Design the four-way button with which a child corrects a toy aircraft's drift. Heights count from the circuit board's top. Four tactile switches stand 5.7 mm from the button's axis, 90° apart, with their tops at 5 mm and a travel of 0.25 mm. The case above has a 13.5 mm hole in a collar that ends at 13.7 mm. Its inner face lies at 11 mm, in a pocket of 8.15 mm radius. Two 1.6 mm pegs hang from that face down to 8.6 mm, on opposite sides, 8.2 mm from the axis and midway between switches. The button must not fall out, turn round or press opposite switches together. Its directions must be readable by eye and thumb. We need 600,000 a year.

One rocking disc does the work of four buttons. It is moulded in ABS, 13 mm across, with 0.25 mm play in the hole, and stands 1 mm above the collar for the thumb.

A flange of 7.8 mm radius keeps it behind the case, with 0.6 mm above it for rocking. Two notches in the flange fit the pegs with 0.25 mm play and stop it turning. Four legs rest on the switches; a tilt of 2.5° gives 5.7 x sin 2.5° = 0.25 mm, their full travel. A central post ends 0.15 mm above the board. Pressed flat, the pad stops there before any switch is fully down, so opposite switches can't go down together.

Arrows, bars and wedge grooves are sunk 0.45 mm into the top. The disc is hollow beneath, with 1.2 mm left under the marks and 1.65 mm elsewhere. The legs, 1.8 mm thick where they meet it, and the 2.4 mm post are thicker than that, so shallow sink marks can show on the visible face. The mould gets a fine matt texture there, which makes them less visible.

The mould's core must draw down out of the hollow past the legs. Their lower parts taper from 1.8 mm at the top to 1.5 mm at the switches, and inside the hollow they lie within the upper parts, which stand 0.3 mm nearer the axis. Lower parts of 2.2 mm would stand out up to 0.18 mm on both sides there and lock the core.

CAD program (build123d, mm):

```python
"""Trim pad. Heights count from the case's back, 15.5 mm below the circuit board's top."""

from functools import cache
from math import copysign
from build123d import *

UP = (Align.CENTER, Align.CENTER, Align.MIN)
FACE = 28
WALL = 1.5
CEILING = FACE - WALL
BOARD_TOP = 15.5
PAD_R = 6.5
PAD_TOP = 30.2
PAD_WALL = 1.2
PAD_PLAY = 0.25
ARROW_TIP, ARROW_BASE, ARROW_W, STRIPE_AT, STRIPE_W, MARK_DEPTH = 5.5, 3.4, 2.5, 2.7, 0.55, 0.45
WEDGE_FROM, WEDGE_TO, WEDGE_W = 0.9, 5.8, 1.9  # the wedges stop 0.6 mm short of the rim
FLANGE_R, FLANGE_T, FLANGE_TOP = 7.8, 1.2, CEILING - 0.6
KEY_AT = 8.2
KEY_D = 1.6
TRIM_AT, TRIM_LEG_D, ROCKER_D, ROCKER_GAP = 5.7, 1.8, 2.4, 0.15
TACT_H = 5


def outline(corners, inset=0, plane=Plane.XY):
    """A polygon of anticlockwise corners (x, y, radius), drawn inset inside itself."""
    corners = [(*c, 0)[:3] for c in corners]
    points, radii = [], []
    for before, (x, y, r), after in zip(corners[-1:] + corners, corners, corners[1:] + corners[:1]):
        a, b = (Vector(x, y) - Vector(before[:2])).normalized(), (Vector(after[:2]) - Vector(x, y)).normalized()
        points.append(Vector(x, y) + Vector(-a.Y - b.Y, a.X + b.X) * (inset / (1 + a.dot(b))))
        radii.append(r and max(r - inset * copysign(1, a.cross(b).Z), 0.2))
    with BuildSketch(plane) as sketch:
        if any(radii):
            with BuildLine():
                FilletPolyline(*points, radius=radii, close=True)
            make_face()
        else:
            Polygon(*points, align=None)
    return sketch.sketch


def turned(*corners, arc=360):
    """A body of revolution about z from corners (radius, height, corner radius); a sector lies evenly about +x."""
    with BuildPart() as body:
        revolve(outline(corners, plane=Plane.XZ.rotated((0, 0, -arc / 2 if arc < 360 else 22.5))), Axis.Z, arc)
    return body.part


def peg(d0, z0, d1, z1):
    """A drafted round post or hole."""
    return turned((0, z0), (d0 / 2, z0), (d1 / 2, z1), (0, z1))


@cache
def make_trim_pad():
    with BuildPart() as pad:
        under = FLANGE_TOP - FLANGE_T
        add(turned((PAD_R - PAD_WALL + 0.05, under), (FLANGE_R, under), (FLANGE_R - 0.02, FLANGE_TOP), (PAD_R, FLANGE_TOP), (PAD_R - 0.08, PAD_TOP, 0.35), (0, PAD_TOP),
                   (0, PAD_TOP - PAD_WALL - MARK_DEPTH), (PAD_R - PAD_WALL - 0.05, PAD_TOP - PAD_WALL - MARK_DEPTH, 0.4)))
        with PolarLocations(TRIM_AT, 4):  # legs on the four switches; in the hollow they lie within their upper parts, so that the core draws
            add(peg(TRIM_LEG_D - 0.3, BOARD_TOP + TACT_H, TRIM_LEG_D, under + 0.5))
        with PolarLocations(TRIM_AT - 0.3, 4):
            add(peg(TRIM_LEG_D - 0.15, under + 0.3, TRIM_LEG_D, PAD_TOP - PAD_WALL))
        add(turned((0, BOARD_TOP + ROCKER_GAP), (0.9, BOARD_TOP + ROCKER_GAP, 0.7), (ROCKER_D / 2, PAD_TOP - PAD_WALL), (0, PAD_TOP - PAD_WALL)))  # this post lets only one side go down at a time
        with Locations((0, 0, under)):
            with PolarLocations(KEY_AT, 2, 45):
                Cylinder(KEY_D / 2 + PAD_PLAY, FLANGE_T, align=UP, mode=Mode.SUBTRACT)
        with BuildSketch(Plane.XY.offset(PAD_TOP)):
            with PolarLocations(0, 4):
                Polygon((ARROW_BASE, -ARROW_W / 2), (ARROW_TIP, 0), (ARROW_BASE, ARROW_W / 2), align=None)
            with PolarLocations(STRIPE_AT, 4):
                Rectangle(STRIPE_W, ARROW_W)
            with PolarLocations(0, 4, 45):
                Polygon((WEDGE_FROM, -0.12), (WEDGE_TO, -WEDGE_W / 2), (WEDGE_TO, WEDGE_W / 2), (WEDGE_FROM, 0.12), align=None)
        extrude(amount=-MARK_DEPTH, mode=Mode.SUBTRACT)
    return pad.part


result = make_trim_pad()
```
